The central lift cylinder of a forklift mast pushes its rod upward under oil and sinks by weight. This part is the tube in which its piston runs. Heights are from the tube's lower end.

- Piston seal and guide tape are made for a 75 bore; stroke 1,150.
- A welded base closes the foot, with a spigot 8 high inside. The piston is 32 long, its seal between 6 and 10.2 from its lower face.
- A screwed gland enters the mouth by 18, in a collar welded round the mouth. It carries an O-ring.
- The space above the piston must breathe.
- Pressure: 175 bar at the most.
- Chain strands pass 62 from the axis on two sides.
- 300 a year.

At 300 a year it makes no sense to bore and hone a tube 1.2 m long. Cylinder tube is sold honed to H8, so the barrel is sawn from 75 by 85 stock in S355. Its 5 mm wall sees 17.5 × 40 / 5 = 140 MPa at 175 bar, and its outside stays 19 clear of the chains.

The length adds up from what is inside: 8 + 32 + 1,150 + 18 = 1,208.

Two details are left. The mouth is ground to a cone of 30 degrees, opening to 78, so that the piston seal and the gland's O-ring slide in without being cut. A 3 mm vent is drilled through one wall, 22 below the mouth. That is just under the gland's nose, and at full stroke the piston's seal still stops 16 short of it, so in work the seal never crosses the hole. It does cross it whenever the piston is put in through the mouth, and a sharp inner edge could cut it there. That edge is therefore rounded to 0.5 and polished, which is easily reached from the mouth, before the piston goes in.

CAD program (FreeCAD, mm):

```python
"""Free barrel."""

import math
import FreeCAD as App
import Part
from FreeCAD import Vector

FAR = Vector(0, 1, 0)

# a hydraulic cylinder of the maker's own series
bore, stroke = 75, 1150
BARREL_T = 5
SOCKET_H = 8
PISTON_H = 32
NOSE_H = 18
LEAD_IN, LEAD_IN_ANGLE = 1.5, 30  # the cone on each barrel's mouth and rod's end, over which the seals go on
LEAD_IN_L = LEAD_IN / math.tan(math.radians(LEAD_IN_ANGLE))

d, length = bore + 2 * BARREL_T, SOCKET_H + PISTON_H + stroke + NOSE_H

barrel = Part.makeCylinder(d / 2, length)
barrel = barrel.cut(Part.makeCylinder(bore / 2, length))
barrel = barrel.cut(Part.makeCone(bore / 2, bore / 2 + LEAD_IN, LEAD_IN_L, Vector(0, 0, length - LEAD_IN_L)))
barrel = barrel.cut(Part.makeCylinder(3 / 2, bore, Vector(0, 0, length - NOSE_H - 4), FAR))  # the rod side's port; on a lift ram, its vent

# the hole's inner edge, polished: the piston's seal crosses it on its way in
inner = [e for e in barrel.Edges if abs(e.CenterOfMass.y - bore / 2) < 1]
result = barrel.makeFillet(0.5, inner)
Part.show(result)
```
